A battery pack is pushed up into the floor of an outdoor vehicle. This part receives it and keeps water out of the electronics around it.

Datum: the floor's underside, on the pack's axis.

- Floor opening: 71.5 x 90.5 mm, with a notch for a keyway.
- Threads in the floor: four M4 at ±42, ±32; two M6 for the hatch at ±42.5, 0, in closed-end inserts, each with a 10 mm rubber washer.
- Pack: 65.2 x 84.2 at its foot, 10 up; 76 high, narrowing 1° a side. A 2 mm rib on one long side, 18 off centre, allows one way round.
- A foam ring round the plug seals against the pack's top and needs a 2 mm gap.
- Plug on the axis: 15.6 x 8.2, screws 25 apart, 8 mm above its seat.
- Ceiling at 116.5.
- A 103 x 95 hatch, 5 thick, presses flat from below; four 7.5 mm holes in it take the heads of the M4 screws.
- 2,000 a year.

The bay is a closed cup, so its own only opening toward the electronics is the plug's, in its roof. Water could also pass between flange and floor, up the four M4 threads and round the hatch's two inserts. So the flange is bedded in sealant all round the floor's opening, the plug is bedded in sealant in the roof, and the M4 screws and the inserts have a locking patch that seals their threads. It is moulded in flame-retardant PC-ABS, since it surrounds lithium cells, with 2 mm walls.

The walls lean 1° like the pack, which frees the moulding and lets the pack start loosely. Between them is 0.4 mm for dirt. That is too loose to meet a plug blind, so 2 mm wide ribs close the gap to 0.1 mm and centre the pack. A keyway takes its rib.

The roof lies at 88 mm, 2 mm over the pack, to squeeze the foam. Two bosses, 7 mm high, carry the plug; its top comes to 105 mm, which leaves 11.5 for the leads.

A 100 x 95 mm flange, 2.5 thick, lies under the floor, where the hatch presses it home. It has four screw holes and two of 11 mm for the rubber washers.

The part in build123d (millimetres):

```python
"""Battery bay."""

from math import radians, tan
from build123d import *

GASKET_GAP = 2
BAY_FLANGE = (100, 95)
BAY_FLANGE_T = 2.5
PACK_WALL = 2
PACK_DRAFT = 1
PACK_PLAY = 0.4
PACK_LIFT = 10
BAY_SCREW = (42, 32)
LATCH_X = 42.5
LATCH_WASHER_HOLE = 11
PACK_KEY, PACK_KEY_Y, BAY_RIB, BAY_RIB_ATS, BAY_RIB_PLAY = (2, 2), 18, 2, (20, 26), 0.1  # the pack goes in one way round only, between ribs
CELL_L = 65
HOLDER = (58, 77, 8)
LINK_T = 0.3
PAD_GAP = 2
GUARD_H = 4.4
PACK_ROOM = (HOLDER[0] + 0.6, HOLDER[1] + 0.6)  # under the case's roof
PACK_H = 2 * PAD_GAP + 2 * LINK_T + CELL_L + GUARD_H
PACK_SPREAD = 2 * PACK_H * tan(radians(PACK_DRAFT))
PACK_MOUTH = tuple(v + PACK_SPREAD for v in PACK_ROOM)
BAY_SPREAD = PACK_LIFT * tan(radians(PACK_DRAFT))
BAY_MOUTH = tuple(v + 2 * (PACK_WALL + PACK_PLAY + BAY_SPREAD) for v in PACK_MOUTH)
BAY_H = PACK_LIFT + PACK_H + PACK_WALL + GASKET_GAP
BAY_BOSS_H = 7
XT60 = (15.6, 8.2)
XT60_SCREWS = 25
TAPPING_HOLE = 2.3
LOW = (Align.CENTER, Align.CENTER, Align.MIN)
SIDES = (-1, 1)


def polygon(points, radius=0):
    """A face through the points, taken counter-clockwise, with round corners."""
    points = [tuple(p)[:2] for p in points]
    turn = sum(a[0] * b[1] - a[1] * b[0] for a, b in zip(points, points[1:] + points[:1]))
    with BuildSketch() as sketch:
        Polygon(*(points if turn > 0 else points[::-1]), align=None)
        if radius:
            fillet(sketch.vertices(), radius)
    return sketch.face()


def patch(x0, x1, y0, y1, radius=0):
    return polygon([(x0, y0), (x1, y0), (x1, y1), (x0, y1)], radius)


def centred(size, radius=0, grow=0):
    return patch(-size[0] / 2 - grow, size[0] / 2 + grow, -size[1] / 2 - grow, size[1] / 2 + grow, radius)


def disc(d, at=(0, 0)):
    return Pos(*at) * Face(Wire.make_circle(d / 2))


def prism(face, z0, z1, lean=0):
    """The face lies at z0 and narrows by the draft angle on its way to z1."""
    with BuildPart() as part:
        extrude(face, amount=abs(z1 - z0), dir=(0, 0, 1))
        if lean:
            draft(part.faces().filter_by(Plane.XY, reverse=True), Plane.XY, lean)
    return Pos(0, 0, z0) * (part.part if z1 > z0 else part.part.mirror(Plane.XY))


BAY_SCREWS = [(a * BAY_SCREW[0], b * BAY_SCREW[1]) for a in SIDES for b in SIDES]
LATCH_ATS = [(way * LATCH_X, 0) for way in SIDES]


def xt60(size, grow=0):
    """The keyed outline of an XT60 plug: two corners are cut off."""
    x, y = size[0] / 2 + grow, size[1] / 2 + grow
    return polygon([(-x, -y), (x - 2, -y), (x, 2 - y), (x, y - 2), (x - 2, y), (-x, y)])


BAY_BOSSES = [(way * XT60_SCREWS / 2, 0) for way in SIDES]
BAY_TOP = BAY_H + PACK_WALL + BAY_BOSS_H


def pack_key(grow, z0, z1):
    """The rib on one side of the pack, grown for its keyway in the bay."""
    x, half = PACK_MOUTH[0] / 2 + PACK_WALL, PACK_KEY[1] / 2 + PACK_SPREAD / 2 + grow
    return prism(patch(x - 4, x + PACK_KEY[0] + grow, PACK_KEY_Y - half, PACK_KEY_Y + half, 1.5 + grow / 2), z0, z1, PACK_DRAFT)


def bay_skin():
    with BuildPart() as skin:
        add(prism(centred(BAY_FLANGE, 4), -BAY_FLANGE_T, 0))
        add(prism(centred(BAY_MOUTH, 5.4, PACK_WALL), 0, BAY_H + PACK_WALL, PACK_DRAFT))
        add(pack_key(PACK_PLAY + BAY_SPREAD + PACK_WALL, 0, BAY_H + PACK_WALL))
        add([prism(disc(6.6, at), BAY_H + PACK_WALL, BAY_TOP, PACK_DRAFT) for at in BAY_BOSSES])
        add([prism(disc(TAPPING_HOLE, at), BAY_TOP, BAY_H + 1.2, 0.5) for at in BAY_BOSSES], mode=Mode.SUBTRACT)
    return skin.part


def bay_room():
    with BuildPart() as room:
        add(prism(centred(BAY_MOUTH, 3.4, BAY_FLANGE_T * tan(radians(PACK_DRAFT))), -BAY_FLANGE_T, BAY_H, PACK_DRAFT))
        with BuildPart(mode=Mode.SUBTRACT):  # ribs that centre the pack under its plug
            with Locations(*[(way * BAY_RIB_ATS[0], 0) for way in SIDES]):
                Box(BAY_RIB, BAY_FLANGE[1], BAY_H, align=LOW)
            with Locations(*[(0, way * BAY_RIB_ATS[1]) for way in SIDES]):
                Box(BAY_FLANGE[0], BAY_RIB, BAY_H, align=LOW)
            add(prism(centred(PACK_MOUTH, 3.6, PACK_WALL + BAY_RIB_PLAY + BAY_SPREAD), 0, BAY_H, PACK_DRAFT), mode=Mode.SUBTRACT)
        add(pack_key(PACK_PLAY + BAY_SPREAD + 0.1, -BAY_FLANGE_T, BAY_H))
        add(prism(xt60(XT60, 0.3), BAY_H, BAY_H + PACK_WALL))
        add([prism(disc(d, at), -BAY_FLANGE_T, 0) for places, d in ((BAY_SCREWS, 4.4), (LATCH_ATS, LATCH_WASHER_HOLE)) for at in places])
    return room.part


with BuildPart() as bay:
    add(bay_skin())
    add(bay_room(), mode=Mode.SUBTRACT)

result = bay.part
```
